A module port needs electrical contact round its mouth, both to the bracket outside and to the module inside. This part does it for the roof, and again for the floor, so 200,000 are needed a year.

Take the wall's front edge and outer face as datum. The wall is 0.25 mm bronze, with a notch 0.25 mm deep and 15.9 mm wide in its front edge. The bracket is a 0.86 mm plate whose mid-plane lies 5.05 mm behind the edge, and its opening stands 0.425 mm off the wall. Inside, the module has 0.3 mm of play in total and slides in and out often. Its nose must not catch on anything at the mouth. The wall is cut away from 10.6 mm on. Gaps between contacts have to stay well under 3 mm. The spring is welded on, and the assembly is then plated.

One folded strip can serve both sides of the wall. It is 0.05 mm phosphor bronze from a progressive die, thin enough to bend easily in so short a length and to lie nearly flat beside a module.

The fold sits in the notch, 0.1 mm behind the wall's edge, out of the way of the module's nose. A flat band, ending 1.2 mm behind the wall's edge, takes the weld.

The outer leaf rises to a crest at the bracket's mid-plane. It stands 0.70 mm off the wall when free, so the 0.425 mm gap squeezes it by about 0.27 mm. The inner leaf stands 0.45 mm into the port, more than the module's whole play, so it always touches.

Five slots, 0.4 mm wide, divide the 15.8 mm width into six fingers that follow uneven faces separately. The slots are closed at both ends, so no loose finger can snag. Both tails are free to slide along the wall as the leaves flatten, and the outer one is flared 0.2 mm so that it does not dig in.

The model, in FreeCAD:

```python
"""Shield spring. Folded over the mouth's edge and welded there, with both tails free to slide; z = 0 is the outside of the wall."""

import FreeCAD as App
import Part
from FreeCAD import Vector
from math import cos, tan

MOUTH_X = -6.5
CAGE_T = 0.25
SHIELD_W, SHIELD_L, SHIELD_BAND = 15.8, 7.9, 1.2
SHIELD_T, SHIELD_R, SHIELD_TAIL, SHIELD_FLARE = 0.05, 0.1, 0.6, 0.2
SHIELD_OUT, SHIELD_IN, SHIELD_INNER_L = 0.65, 0.4, 9.4  # free rise toward bracket and module, length inside the port
SHIELD_SET = 0.25
FINGER_PITCH, FINGER_GAP = 2.7, 0.4
BRACKET_X = -1.02
BRACKET_T = 0.86


def folded(points, width, t, r):
    """A strip of thickness t, bent at inside radius r along a middle line, half its width to each side of the plane."""
    points = [Vector(x, -width / 2, z) for x, z in points]

    def side(direction):
        return Vector(-direction.z, 0, direction.x) * (t / 2)

    # start, middle and end of each bend, up one side of the strip and back down the other
    up, down = [], []
    for before, corner, after in zip(points, points[1:], points[2:]):
        into, out = (corner - before).normalize(), (after - corner).normalize()
        half = into.getAngle(out) / 2
        setback = (r + t / 2) * tan(half)
        a, b = corner - into * setback, corner + out * setback
        middle = corner + (out - into).normalize() * ((r + t / 2) * (1 / cos(half) - 1))
        along = (into + out).normalize()
        up.append((a + side(into), middle + side(along), b + side(out)))
        down = [(b - side(out), middle - side(along), a - side(into))] + down

    first = side((points[1] - points[0]).normalize())
    last = side((points[-1] - points[-2]).normalize())

    def run(start, bends, end):
        edges = []
        for a, middle, b in bends:
            edges.append(Part.LineSegment(start, a).toShape())
            edges.append(Part.Arc(a, middle, b).toShape())
            start = b
        edges.append(Part.LineSegment(start, end).toShape())
        return edges

    outline = run(points[0] + first, up, points[-1] + last)
    outline.append(Part.LineSegment(points[-1] + last, points[-1] - last).toShape())
    outline += run(points[-1] - last, down, points[0] - first)
    outline.append(Part.LineSegment(points[0] - first, points[0] + first).toShape())
    return Part.Face(Part.Wire(outline)).extrude(Vector(0, width, 0))


def slot(x, y, length, gap):
    r = gap / 2
    x1, x2 = x - length / 2 + r, x + length / 2 - r
    outline = Part.Wire([
        Part.LineSegment(Vector(x1, y - r, -1), Vector(x2, y - r, -1)).toShape(),
        Part.Arc(Vector(x2, y - r, -1), Vector(x2 + r, y, -1), Vector(x2, y + r, -1)).toShape(),
        Part.LineSegment(Vector(x2, y + r, -1), Vector(x1, y + r, -1)).toShape(),
        Part.Arc(Vector(x1, y + r, -1), Vector(x1 - r, y, -1), Vector(x1, y - r, -1)).toShape(),
    ])
    return Part.Face(outline).extrude(Vector(0, 0, 2))


width = SHIELD_W

t, nose = SHIELD_T, SHIELD_SET - SHIELD_R - SHIELD_T / 2


def leaf(z, crest, rise, end, flare=0):
    return [(nose, z), (SHIELD_BAND, z), (crest, z + rise), (end - SHIELD_TAIL, z), (end, z + flare)]


outer = leaf(t / 2, BRACKET_X - BRACKET_T / 2 - MOUTH_X, SHIELD_OUT, SHIELD_L, SHIELD_FLARE)
inner = leaf(-CAGE_T - t / 2, (SHIELD_BAND + SHIELD_INNER_L - SHIELD_TAIL) / 2, -SHIELD_IN, SHIELD_INNER_L)

count = round(width / FINGER_PITCH) - 1
slots = [
    slot(SHIELD_L / 2, (i - (count - 1) / 2) * FINGER_PITCH, SHIELD_L - 2 * (SHIELD_BAND + FINGER_GAP), FINGER_GAP)
    for i in range(count)
]

result = folded(inner[::-1] + outer, width, t, SHIELD_R).cut(slots)
Part.show(result)
```
